This is the sliding inner tube of the left height-adjustable column in a walking trainer. It runs in a bush of 30.2 mm bore, with a gas spring 22 mm across inside it. From its lower end as datum: a plastic bush snaps over the outside of the foot, with an inner bead 8 to 12 mm up; a fixed 7 mm pin, pointing 35 degrees outboard of straight ahead, must hold it at heights from 119 to 359 mm in 20 mm steps; a collar round the column hides the tube up to 16 mm above the pin's axis; and a socket with a 23.8 mm spigot, 20 mm long, is welded on at 383 mm. The pin may carry 1,200 N, and a hand load bends the tube with 180 N m. Staff read the height from outside and wipe it daily. 80 a year.

A bearing surface that is touched and wiped every day calls for polished stainless tube, and 304 welds well to the socket. Sawn to 383 mm, 30 mm outside and 24 mm inside, it leaves 1 mm round the gas spring.

Thirteen 7.5 mm holes, 20 mm apart, take the pin. They go through one wall only, which keeps the opposite side whole. In the 3 mm wall the pin presses with 1,200 / (7 x 3) = 57 MPa. At a hole, 180 N m give about 140 MPa, below the yield of 304 at roughly 205.

An outer groove 0.5 mm deep, 8 to 12 mm above the lower end, holds the bush's bead. Twelve lines, 20 mm apart like the holes, are milled into the outboard side, alternately 0.5 and 0.2 mm deep, so both columns can be set alike. They run from 365 down to 145 mm, so each of the thirteen heights shows its own number of lines above the collar, from none at the shortest to twelve at the tallest. Ten would be two short: the lowest line would be at 185 mm, and with the pin at 159, 139 or 119 mm, the three tallest settings, the same ten lines would show. The holes are drilled in a jig.

CAD program (CadQuery, mm):

```python
"""Left upper tube."""

import math
import cadquery as cq

UPPER_D = 30
UPPER_BORE = 24
UPPER_LOW = 585
SOCKET_Z = 968
TICKS, TICK_STEP, TICK_TOP, TICK_DEEP = 12, 20, 950, (0.5, 0.2)  # one line fewer than the pin has heights: the shortest shows none
BEAD_Z = (8, 12)
PIN_Z = 744
PIN_TURN = 35
PIN_HOLES, PIN_HOLE_D = range(-2, 11), 7.5  # in the upper tube, a tick apart, counted from the one that the pin is in

PIN_WAY = (math.cos(math.radians(PIN_TURN)), math.sin(math.radians(PIN_TURN)), 0)  # on the left column


def make_left_upper_tube():
    r = UPPER_D / 2
    upper = cq.Workplane("XY").circle(r).circle(UPPER_BORE / 2).extrude(SOCKET_Z - UPPER_LOW)
    bead = (
        cq.Workplane("XY", origin=(0, 0, BEAD_Z[0]))
        .circle(r)
        .circle(r - 0.5)
        .extrude(BEAD_Z[1] - BEAD_Z[0])
    )
    upper = upper.cut(bead)
    for k in range(TICKS):  # height scale
        z = TICK_TOP - UPPER_LOW - k * TICK_STEP
        deep = TICK_DEEP[k % 2]
        tick = cq.Workplane("XY", origin=(0, r - deep, z)).box(UPPER_D, deep, 1, centered=(True, False, False))
        upper = upper.cut(tick)
    pin_holes = (
        cq.Workplane(cq.Plane(origin=(0, 0, PIN_Z - UPPER_LOW), xDir=(0, 0, 1), normal=PIN_WAY))
        .pushPoints([(k * TICK_STEP, 0) for k in PIN_HOLES])
        .circle(PIN_HOLE_D / 2)
        .extrude(UPPER_D)
    )
    return upper.cut(pin_holes)


result = make_left_upper_tube()
```
